We need 2,000 rear walls a year for a benchtop centrifuge; each carries the lid's hinges and the mains inlet, and passes the condenser's cooling air. In mm from the spindle (y right, seen from the front) and the bench (z up), it fits between casing sides at y -281 and 461, from z 20 to the deck's underside at z 302.5, and meets the base's M6 threads at z 50, y -247, -80, 100, 260 and 427. Two hinge blocks sit outside on M6 screws at y ±183, z 254 and 280, and hold a 157 N lid, lifted by 540 N at y -252; three M3 deck screws come down at y -215, 0 and 260, 13 mm inside the outer face; the inlet's body is 40 x 66 mm at y -190, z 110, with M3 screws 26 mm either side; the condenser covers y 291 to 441, z 26 to 288; and an M4 earth stud is needed.

The lifting force pulls the left hinge up with 540 x 435 / 366 - 157 / 2 = 563 N, about 280 N per screw. A 3.04 mm S235 sheet carries that, laser cut, bent once and powder coated. The earth stud's hole and the inner face round it are masked, so that the stud and its wire meet bare steel, and so are the five M3 threads.

The top edge folds inward by 20 mm. This flange stiffens the wall just above the hinges' screws and lies under the deck, where 3.04 mm gives the M3 screws six threads. The hinge holes are 6.6 mm, so the blocks can shift by 0.3 mm to align the lid.

Air passes through 68 slots of 5 x 50 mm in front of the condenser. They open about 68 x 245 = 16,600 mm², or 42% of its 150 x 262 mm face, and are too narrow for a finger. The top row ends at z 288, level with the condenser's top and 8.4 mm below the start of the bend. With the rows 5 mm higher, only 3.4 mm would be left, and bending would pull the slots' ends out of shape; the top row would also reach 5 mm above the condenser.

The inlet's opening is 41 x 67 mm, 0.5 mm clear all round. At 738.6 mm wide, the panel leaves 1.7 mm to each casing side.

The model, in CadQuery:

```python
"""Rear panel."""

import cadquery as cq

CLEAR = {3: 3.4, 4: 4.5, 5: 5.5, 6: 6.6, 8: 9}  # ISO 273 medium
SHEET = 1.52
PLATE = 3.04
SLAB = 12.7
HALF, RIGHT, REAR, BOTTOM, DECK = 282.5, 462.5, -282, 20, 304
BACK = REAR + PLATE
DIMPLE_Z = 50
VENT_L, VENT_W = 50, 5
REAR_VENTS = [(294 + 9 * i, 95 + 56 * j) for i in range(17) for j in range(4)]  # the top row stays 8.4 clear of the bend
REAR_SCREWS = [(y, DIMPLE_Z) for y in (-247, -80, 100, 260, 427)]
DECK_SCREWS = [(-269, y) for y in (-215, 0, 260)]
HINGE_Y = 170
SIDE_PLAY = 0.3
KNUCKLE_ZS = (254, 280)
KNUCKLE_Y = HINGE_Y + SLAB + SIDE_PLAY
INLET_Y = -190
INLET_Z = 95
INLET_HOLES = [(INLET_Y + a, INLET_Z + 15) for a in (-26, 26)]
BONDS = {"Rear panel": (-130, 190)}  # place of the earth stud

TOP = DECK - SHEET
BEND = 2 * PLATE  # outer radius of the bend

rear = cq.Workplane("YZ", origin=(REAR, 0, 0))
deck = cq.Workplane("XY", origin=(0, 0, DECK))


def holes(plane, d, depth, points):
    return plane.pushPoints(points).circle(d / 2).extrude(depth)


# The section of the bent sheet
panel = (
    cq.Workplane("XZ", origin=(0, RIGHT - 3.2, 0))
    .moveTo(REAR, BOTTOM)
    .lineTo(REAR, TOP - BEND)
    .tangentArcPoint((REAR + BEND, TOP), relative=False)
    .lineTo(REAR + 20, TOP)
    .lineTo(REAR + 20, TOP - PLATE)
    .lineTo(REAR + BEND, TOP - PLATE)
    .tangentArcPoint((BACK, TOP - BEND), relative=False)
    .lineTo(BACK, BOTTOM)
    .close()
    .extrude(HALF + RIGHT - 2 * 3.2)
)

knuckles = [(s * KNUCKLE_Y, z) for s in (-1, 1) for z in KNUCKLE_ZS]
inlet = (
    rear.center(INLET_Y, INLET_Z + 15)
    .rect(41, 67)
    .extrude(PLATE)
    .edges("|X")
    .fillet(1)
)
vents = rear.pushPoints(REAR_VENTS).slot2D(VENT_L, VENT_W, 90).extrude(PLATE)

panel = (
    panel.cut(holes(rear, CLEAR[6], PLATE, REAR_SCREWS + knuckles))
    .cut(holes(deck, 3, -6, DECK_SCREWS))
    .cut(holes(rear, 3, PLATE, INLET_HOLES))
    .cut(holes(rear, 4, PLATE, [BONDS["Rear panel"]]))
    .cut(inlet)
    .cut(vents)
)

result = panel
```
